Loose shelf for a bathroom cabinet, 2,000 a year. The user lifts it off and lays it back at another height, often without looking which way round it goes.

Depths are from the middle of the side panels, which are 320 mm apart. It lies on four smooth steel pins, 5 mm thick, that stand 8 mm out of the sides, 106 mm ahead of and behind the middle. The pins are only pushed in by hand, 8 mm deep, and must not work their way out. The back panel is 172 mm behind the middle. Strips on the shut door come to 142 mm ahead of it.

It has to take folded towels of 280 x 250 mm and carry 30 N. It must not slide off when a towel is pulled out. The air is damp.

Lacquered plywood, 15 mm thick, stays flat and keeps its size in the damp. At 30 N over this span it sags well under 0.1 mm.

The width is 318 mm, 1 mm clear of each side, so that it lifts off its pins without jamming. The depth is 296 mm: 1 mm clear of the back panel and 17 mm clear of the strips on the door.

Shallow notches, 2 mm deep and 10 mm wide, sit over the pins. They stop the shelf from sliding forward. Each ends 9 mm in from the shelf's edge, about 2 mm beyond the pin's tip, so a pin can creep only a little before the notch stops it.

The shelf sits 23 mm behind the middle of the pins, so one set of notches would fit one way only. I cut two sets, 83 and 129 mm from its centre line, eight notches in all, and it fits either way round.

The model, in CadQuery:

```python
"""Shelf, drawn upside down: its notched underside is at z = 0.

The origin is the shelf's own middle, 23 mm behind the middle of the side panels.
"""

import cadquery as cq

T = 15
OPENING = 320
HALF = OPENING / 2
SHELF_W, SHELF_D, SHELF_Y = 318, 296, 23
PIN_Y = 106
NOTCH_W, NOTCH_D = 10, 2  # under the loose shelf: they keep the pins in and the shelf on, either way round
NOTCHES = [(s * HALF, k * PIN_Y + way * SHELF_Y) for s in (-1, 1) for k in (-1, 1) for way in (-1, 1)]

shelf = (
    cq.Workplane("XY", origin=(0, 0, -T))
    .box(SHELF_W, SHELF_D, T, centered=(True, True, False))
    .faces(">Z")
    .workplane(origin=(0, 0, 0))
    .pushPoints(NOTCHES)
    .slot2D(2 * NOTCH_W, NOTCH_W)
    .cutBlind(-NOTCH_D)
)

result = shelf
```
